Please design the shaft fan that cools our vacuum pump. One sits at the pump's end and one at the motor's end of the same shaft line, so seen from their own shaft tips they turn in opposite directions. We want one part for both: 6,000 a year.

Each shaft has a 14 mm seat, 18 mm long from its shoulder, with a flat 5.5 mm from the axis and an M5 thread in the tip. Speed is 1,450 rpm, day and night, in a room of up to 40 °C.

Air comes in through a grille ahead of the tip. It must leave outward into the cowl, which turns it back along the cooling fins. From the shoulder forward, a space 130 mm in diameter and 25 mm long is free. Behind the shoulder there are only 4 mm to a fixed part.

Opposite rotation at the two ends rules out curved blades, which would suit only one of them. Nine straight radial blades move the same air either way. They stand on the grille's side of a closed disc, so air enters at the middle and is thrown outward.

The disc is 120 mm across, which gives a tip speed of 152 rad/s × 0.06 m = 9.1 m/s and leaves 5 mm to the edge of the free space. The blades begin at 25 mm radius, so the air has an open eye round the hub.

Glass-filled nylon is injection-moulded. The disc is 2.5 mm thick, the blades taper from 2.5 to 1.9 mm, and everything draws along the shaft: 1° on the blades, 0.6° in the bore, no slides.

A flat in the bore takes the torque. The hub is 18.2 mm long on an 18 mm seat, so a washer under the M5 screw clamps the fan against the shoulder before it meets the shaft's end.

The model, in CadQuery:

```python
"""Fan."""

import math

import cadquery as cq

FAN_SEAT_D = 14
FAN_FLAT = 5.5
FAN_SEAT = 18
FAN_R, FAN_H, FAN_WALL, FAN_BLADES = 60, 21, 2.5, 9


def seat_profile(z, grow):
    """D-shaped outline of the shaft seat at height z, widened by grow."""
    r = FAN_SEAT_D / 2 + 0.05 + grow
    flat = FAN_FLAT + 0.05 + grow
    y = math.sqrt(r**2 - flat**2)
    return (
        cq.Workplane("XY", origin=(0, 0, z))
        .moveTo(flat, -y)
        .lineTo(flat, y)
        .threePointArc((-r, 0), (flat, -y))
        .close()
        .val()
    )


blades = (
    cq.Workplane("XY", origin=(0, 0, FAN_WALL))
    .polarArray((FAN_R + 24) / 2, 0, 360, FAN_BLADES)
    .rect(FAN_R - 26, FAN_WALL)
    .extrude(FAN_H - FAN_WALL, taper=1)
)
hub = (
    cq.Workplane("XY")
    .circle(FAN_SEAT_D / 2 + 3.3)
    .extrude(FAN_SEAT + 0.2, taper=1)
)
seat = cq.Solid.makeLoft(
    [
        seat_profile(0, 0),
        seat_profile(FAN_H, FAN_H * math.tan(math.radians(0.6))),
    ],
    True,
)

result = (
    cq.Workplane("XY")
    .circle(FAN_R)
    .extrude(FAN_WALL)
    .union(blades)
    .union(hub)
    .cut(cq.Workplane(obj=seat))
)
```
